- Stiffens a 2 mm aluminium lid deck, from below, under a swivel that carries a long hose arm.
- Datum: the middle of the deck, x forward. Inside, the deck is 149 mm long between its front and rear faces, with 2 mm bend radii.
- The swivel's foot is held by four M5 screws from above, at x 9.5 and 53.5, y ±38. They reach 10 mm below the foot's underside, through 5.5 mm holes in the deck.
- An aerial's nut, 17 mm across flats, sits under the deck at y 140.
- The arm tilts the swivel with up to 57 N m, in any direction.
- There's no access from below for nuts once the lid is closed.
- Dry side of the lid; 200 a year.

57 N m is too much for thin sheet, so this plate has to take it to the deck's front and rear bends, and to hold the screws as well.

I use 6 mm 5052, which welds to the deck without trouble. Over the same width it bends at a ninth of the stress of the 2 mm deck. Even if its 200 mm width took the whole moment alone, less two screw holes, it would see 57 000 / (190 x 36 / 6) = 50 MPa. When the arm tilts it sideways, the 142 mm length less two holes would see 57 000 / (132 x 36 / 6) = 72 MPa, still well under the 190 MPa or so at which 5052-H32 yields away from the welds.

The plate is 142 mm long, so it ends 3.5 mm from the deck's end faces and clears the bend radii. Its 200 mm width stops well short of the aerial's nut. Corners have a 6 mm radius.

The four M5 threads are cut in the plate, so no nuts are needed. With screws 44 mm apart in x and 76 mm in y, the worst pull comes when the arm tilts the swivel in a direction 30° off x: 57 / 4 x √(1 / 0.022² + 1 / 0.038²) = 750 N on one screw, which 6 mm of thread holds easily. The outline is laser-cut, and the threads are tapped after welding.

The model, in CadQuery:

```python
"""Deck doubler. x and y run from the middle of the deck; z = 0 is the plate's underside, and its top lies against the deck."""

import cadquery as cq

SIDES = (-1, 1)
TUB_X = 295
WALL = 6
DECK_X = 142
DOUBLER, DOUBLER_X = (142, 200, 6), (TUB_X + DECK_X) / 2  # spans the deck under the swivel
SWIVEL_X = 250
BLOCK_SCREWS = (22, 38)


def corners(a, b):
    return [(i * a, j * b) for i in SIDES for j in SIDES]


DOUBLER_THREADS = [(SWIVEL_X - DOUBLER_X + x, y) for x, y in corners(*BLOCK_SCREWS)]

plate = (
    cq.Workplane("XY")
    .box(*DOUBLER, centered=(True, True, False))
    .edges("|Z")
    .fillet(WALL)
    .cut(cq.Workplane("XY").pushPoints(DOUBLER_THREADS).circle(5 / 2).extrude(DOUBLER[2]))
)

result = plate
```
